- Needed: 30,000 a year, for the top of a robotic lawn mower under a hinged lid.
- The owner turns it by hand through 288° to choose one of five cutting heights, and reads the setting from it.
- Datum: the panel's surface on the spindle's axis; up is positive.
- Spindle: 11.1 mm round with flats 8.1 mm apart, from 6 to 17 mm up, with a hole for a 3.5 mm screw in its end.
- A fixed sleeve 22 mm across surrounds the spindle up to 6 mm. An O-ring lies open in its top, in a recess 17.6 mm across, and must not climb out.
- Scale marks on the panel begin at 28 mm radius, 72° apart.
- The lid leaves at least 30 mm of height.
- Torque: up to 1 N·m, with wet or gloved fingers.

A torque of 1 N·m is a lot for a smooth round knob, so I put a bar across the top. It is about 45 mm long. Finger and thumb, some 35 mm apart on it, then push with about 29 N each. One end of the bar is pointed and shows the setting.

The disc under it is 52 mm across, which leaves the scale's marks in view. The knob ends about 25 mm above the panel, clear of the lid.

Sheltered by the lid, it can be ABS: cheap, tough and easy to colour. Walls of about 2.4 mm and a hollow bar avoid sink marks on the face that the owner sees. Round the screw they need some care: a round collar 18 mm across with a round recess of 7.6 mm would leave over 5 mm of solid plastic there, and as much behind the spindle's flats, and it would sink. So the bar has no collar, the hub's sides are flat, 13.5 mm apart and in line with the bar's, and the recess is stretched to 12 mm along the bar; the walls there come to about 2.4 to 3 mm. Plain flats would uncover the O-ring on two sides, so each has two upright ribs, 1.2 mm thick with their middles 4 mm apart, from the disc down to the hub's end and out to the hub's round of 16.4 mm. They leave the ring no gap of 3 mm to climb through, and are too thin to cause sink marks.

The hub has a double-D hole, 11.3 mm with flats 8.3 mm apart and 11 mm deep. At full torque its flats see about 10 MPa. The hub's end stands 0.1 mm over the sleeve and keeps the O-ring in its recess. The screw's head lies sunk in the bar, on 2.4 mm of plastic.

The model, in FreeCAD:

```python
"""Height knob. The panel's surface lies at z = 188 (CONSOLE_Z), the spindle's axis at x = y = 0."""

import math
import FreeCAD as App
import Part
from FreeCAD import Vector


def oblong(w, h, r, x=0, y=0):
    """Corners (x, y, radius) of a rounded rectangle."""
    return [(x + a * w / 2, y + b * h / 2, r) for a, b in ((1, -1), (1, 1), (-1, 1), (-1, -1))]


SLIGHT = math.tan(math.radians(0.6))
THIN_FILLET = 1.2
RIB_FILLET = 1
CLEAR_35 = 3.9
CONSOLE_Z = 188
KNOB_R = 26
SLEEVE_TOP = 194


def blunt(corners, least):
    return [(x, y, max(r, least)) for x, y, r in corners]


def outline(corners, grow=0):
    """A closed wire through corners (x, y, radius), moved outward by grow."""
    points = [Vector(c[0], c[1], 0) for c in corners]
    hand = math.copysign(1, sum(a.cross(b).z for a, b in zip(points, points[1:] + points[:1])))
    turns = []
    for k, p in enumerate(points):
        come, go = (p - points[k - 1]).normalize(), (points[(k + 1) % len(points)] - p).normalize()
        out = Vector(come.y + go.y, -come.x - go.x, 0) * (hand / (1 + come.dot(go)))
        convex = math.copysign(1, come.cross(go).z * hand)
        p, r = p + out * grow, corners[k][2] and max(corners[k][2] + convex * grow, 0.3)
        half = math.acos(come.dot(go)) / 2
        reach = r * math.tan(half)
        middle = p + (go - come).normalize() * (r * (1 / math.cos(half) - 1))
        turns.append((p - come * reach, middle, p + go * reach, r))
    edges = []
    for k, (start, middle, end, r) in enumerate(turns):
        edges.append(Part.LineSegment(turns[k - 1][2], start).toShape())
        if r:
            edges.append(Part.Arc(start, middle, end).toShape())
    return Part.Wire(edges)


def drafted(corners, z0, z1, grow, draft):
    """The outline at z0, narrowing toward z1 (widening, with a negative draft)."""
    start = outline(corners, grow).translated(Vector(0, 0, z0))
    end = outline(corners, grow - (z1 - z0) * draft).translated(Vector(0, 0, z1))
    return Part.makeLoft([start, end], True, True)


def cone(d0, d1, z0, z1):
    return Part.makeCone(d0 / 2, d1 / 2, z1 - z0, Vector(0, 0, z0))


def lathe(profile):
    """A solid of revolution about z through corners (r, z) or (r, z, radius)."""
    wire = outline([(*c, 0)[:3] for c in profile]).rotated(Vector(0, 0, 0), Vector(1, 0, 0), 90)
    return Part.Face(wire).revolve(Vector(0, 0, 0), Vector(0, 0, 1), 360)


def rims(shape, z):
    """The edges that lie level at this height."""
    return [e for e in shape.Edges if all(abs(p.z - z) < 0.001 for p in e.discretize(3))]


def rounded(solid, z, r):
    """The solid with its edges at this height rounded."""
    return solid.makeFillet(r, rims(solid, z))


def double_d(d, flats, z0, z1, draft):
    return cone(d, d - 2 * draft * (z1 - z0), z0, z1).common(drafted(oblong(flats, 2 * d, 0), z0, z1, 0, draft))


SPINDLE_TOP = SLEEVE_TOP + 11
KNOB_Z = (CONSOLE_Z + 1, SPINDLE_TOP + 2.4)     # its rim, and the seat of its screw
KNOB_BAR = [(-6, KNOB_R - 4, 4), (-6, -KNOB_R + 10, 3), (0, -KNOB_R + 3, 1.5), (6, -KNOB_R + 10, 3), (6, KNOB_R - 4, 4)]

(low, top), bar = KNOB_Z, KNOB_BAR
knob = lathe([(0, low), (KNOB_R, low), (KNOB_R - 0.4, top - 4.6, 2), (0, top - 4.6)])
knob = knob.fuse(drafted(bar, top - 6, top + 6, 1, 0.05))
# the bar's foot; the round edge of the knob's top is a single closed circle
roots = [e for e in rims(knob, top - 4.6) if len(e.Vertexes) == 2]
knob = knob.makeFillet(RIB_FILLET, roots)

room = rounded(cone(2 * KNOB_R - 4.8, 2 * KNOB_R - 5.4, low, top - 7), top - 7, THIN_FILLET)
room = room.fuse(rounded(drafted(blunt(bar, 4), top - 8, top + 3.6, -1.4, 0.05), top + 3.6, THIN_FILLET))

# the hub's sides are flat, so that it doesn't sink; two ribs on each hold the O-ring down
end = SLEEVE_TOP + 0.1
sides = drafted(oblong(13.5, 20, 0), end, top + 5, 0, -SLIGHT)
ribs = [drafted(oblong(20, 1.2, 0, 0, y), end, top + 5, 0, -SLIGHT) for y in (-2, 2)]
hub = cone(16.4, 17, end, top + 5).common(sides.fuse(ribs).removeSplitter())
knob = knob.cut(room.cut(hub))

knob = knob.cut([
    double_d(11.3, 8.3, SLEEVE_TOP, SPINDLE_TOP, SLIGHT),
    Part.makeCylinder(CLEAR_35 / 2, top - low, Vector(0, 0, low)),
    drafted(oblong(7.6, 12, 3), top, top + 7, 0, -SLIGHT),      # the screw's recess, long so that no thick plastic is left at its ends
])

result = knob.removeSplitter()
Part.show(result)
```
